The laminated web slides over a flat plate of 1.2 mm stainless 304. The plate is folded down at its two ends, where it meets the side plates; the inner faces of these folds are 717.6 mm apart. Between them it is too limp. I need a stiffener for its underside, used twice per machine, 240 a year.

Measure along the web from the axis of the pull roller, which is 80 mm across and lies 38 mm below the plate's underside. One stiffener sits 90 mm after it, the other 115 mm before it. A second 80 mm roller follows at 210 mm, at the same height.

A small sprung wheel presses on the plate with 37 N, 123 mm after the axis; take it at mid-width. An optical sensor looks down through a 16 mm hole in the plate, 96 mm after the axis and at mid-width. Its view must stay open below.

A flat sheet has almost no stiffness over 700 mm, so depth is what counts. I fold a channel 90 mm wide and 22 mm deep from 1.2 mm sheet. Its second moment is about 5,900 mm⁴, against 13 mm⁴ for a flat strip of the same width. Under the wheel it sags by 37 × 712³ / (48 × 200,000 × 5,900) = 0.24 mm.

The width puts the channel right under the wheel: it reaches from 45 to 135 mm after the pull roller's axis, and still clears the roller's flank by about 8 mm.

The flat back is spot-welded to the plate. Both are 304, so they weld well and need no paint. At 712 mm long, the rib ends 2.8 mm short of the plate's folds and stays out of their bend radius.

A 16 mm hole, 6 mm off the centre line, continues the sensor's view. The other rib has it too, where it does nothing, so that one part serves both places.

CAD program (CadQuery, mm):

```python
"""Web plate rib.

The origin is the middle of its flat back, which faces up; y runs across the web, and the web moves toward -x.
SKEW_BAR and RIBS_X are places in the machine, where the pull roller's axis is at x = -1230.
"""

import cadquery as cq

IN = 360
SHEET = 1.2
SKEW_BAR = (-1300, 875)  # x and z of the bar over the plate that carries the sprung wheel and the optical sensor
RIB, RIBS_X = (90, 22), (-1320, -1115)  # width and depth; x of the two ribs, of which the first lies under the sprung wheel
GUARD_Y = IN - 4
SENSOR_REACH, WEB_SENSOR_Y = 26, 0  # from that bar to the optical sensor's axis, along the web; the sensor's place across it

wide, deep = RIB

inside = (
    cq.Workplane("XY", origin=(0, 0, -deep))
    .box(wide - 2 * SHEET, 2 * GUARD_Y, deep - SHEET, centered=(True, True, False))
    .edges("|Y and >Z")
    .fillet(SHEET)
)

rib = (
    cq.Workplane("XY", origin=(0, 0, -deep))
    .box(wide, 2 * GUARD_Y, deep, centered=(True, True, False))
    .edges("|Y and >Z")
    .fillet(2 * SHEET)
    .cut(inside)
    .faces(">Z")
    .workplane(origin=(SKEW_BAR[0] - SENSOR_REACH - RIBS_X[0], WEB_SENSOR_Y, 0))
    .hole(16)
)

result = rib
```
